This piece sits on a hinged clear door and is what the guard lock's bolt catches. Quantity: 20 a year.

Datums: the pane's inner face, the lock's front face (square to the pane) and the bolt's axis.

- The bolt is 10 mm in diameter with a 1.5 mm lead. Its axis is 51 mm in from the pane, and it comes 16 mm out of the lock's face.
- Your near face must stand 10 mm from the lock's face. A coded actuator sits in that gap, 17 mm below the bolt: head 10 x 4 mm, stud M6 x 8.
- The pane is 8 mm thick, with two 7.5 mm holes 17 mm above and below the bolt, 16 mm from the lock's face. M6 screws reach 10.4 mm past the pane.
- A fixed guide surrounds you: 49 mm wide, centred on the bolt, its floor 23 mm from the lock's face.
- The door may be pulled outward with 1,000 N.

The bolt enters only 6 mm, and 4.5 mm of that is full diameter. At 1,000 N the bearing stress is 1,000/(10 x 4.5) = 22 MPa, so aluminium 6061 is enough. I mill it from bar and anodise it.

It is a flat block, 64 x 46 x 12 mm. The 46 mm width leaves 1.5 mm to each side of the guide, and the 12 mm thickness leaves 1 mm to its floor. The bolt hole is 12 mm, so a door that hangs 1 mm off still locks. Beyond the hole, 7 mm of metal takes the outward pull.

Two M6 threads go 12 mm into the end that meets the pane, deeper than the 10.4 mm the screws reach. They sit at mid-thickness with 3 mm of metal on each side, and are tapped in a jig because they enter from the end. The actuator gets its own M6 thread through the block, 17 mm from the bolt hole.

The part in build123d (millimetres):

```python
"""Side keeper. x = 0 is the end on the pane, y = 0 the bolt's axis with +y up, and z = 0 the near face, 10 from the lock's face."""

import math
from build123d import *

PROFILE = 45
CORE_D = 10.2
HALF = PROFILE / 2
PITCH = {4: 0.7, 5: 0.8, 6: 1, 8: 1.25, 9.7: 0.907, 10: 1.5, 12: 1.75, 13.2: 1.337, 20: 1.5, 22: 1}
TAP_DRILL = {4: 3.3, 5: 4.2, 6: 5, 8: 6.8, 9.7: 8.8, 12: CORE_D, 20: 18.5}
SHEET = 1.5
WIDTH = 650
OUT_X = WIDTH / 2
POST_X = WIDTH / 2 - HALF
PANE_T = 8
SKIN_X = OUT_X + SHEET
BOLT_AT = 35
BOLT_D = 10
KEEPER_PITCH = 34
KEEPER_T = 12
KEEPER_THREAD = 12
SIDE_KEEPER_H = 46
SIDE_DOOR_X = SKIN_X - PANE_T
Z = Vector(0, 0, 1)
CENTRE = [(0, 0)]
STANDING = (Align.CENTER, Align.CENTER, Align.MIN)


def about(size, middle=0):
    return middle - size / 2, middle + size / 2


def boss(d, start, end, spots=CENTRE, plane=Plane.XY, mode=Mode.ADD):
    """Cylinders square to a plane, between two heights over it."""
    with Locations(*[plane.location * Pos(u, v, min(start, end)) for u, v in spots]):
        Cylinder(d / 2, abs(end - start), align=STANDING, mode=mode)


def holes(d, start, end, spots=CENTRE, plane=Plane.XY):
    boss(d, start, end, spots, plane, Mode.SUBTRACT)


def blind_threads(d, mouth, end, spots=CENTRE, plane=Plane.XY):
    """Tapped holes, with the tap drill two and a half pitches deeper."""
    holes(d, mouth, end, spots, plane)
    holes(TAP_DRILL[d], mouth, end + math.copysign(2.5 * PITCH[d], end - mouth), spots, plane)


def outline(points, plane=Plane.XY, radius=0):
    with BuildSketch(plane) as sketch:
        Polygon(*points, align=None)
        if radius:
            fillet(sketch.vertices(), radius)
    return sketch.sketch


def slab(xs, ys, zs, radius):
    """A plate with round corners."""
    corners = [(xs[0], ys[0]), (xs[1], ys[0]), (xs[1], ys[1]), (xs[0], ys[1])]
    extrude(outline(corners, Plane.XY.offset(zs[0]), radius), zs[1] - zs[0], dir=Z)


def grid(xs, ys):
    return [(x, y) for x in xs for y in ys]


reach = SIDE_DOOR_X - POST_X + BOLT_AT
with BuildPart() as keeper:
    slab((0, reach + 13), about(SIDE_KEEPER_H), (0, KEEPER_T), 2)
    holes(BOLT_D + 2, 0, KEEPER_T, [(reach, 0)])
    holes(6, 0, KEEPER_T, [(reach, -KEEPER_PITCH / 2)])
    blind_threads(6, 0, KEEPER_THREAD, grid(about(KEEPER_PITCH), [KEEPER_T / 2]), Plane.YZ)

result = keeper.part
```
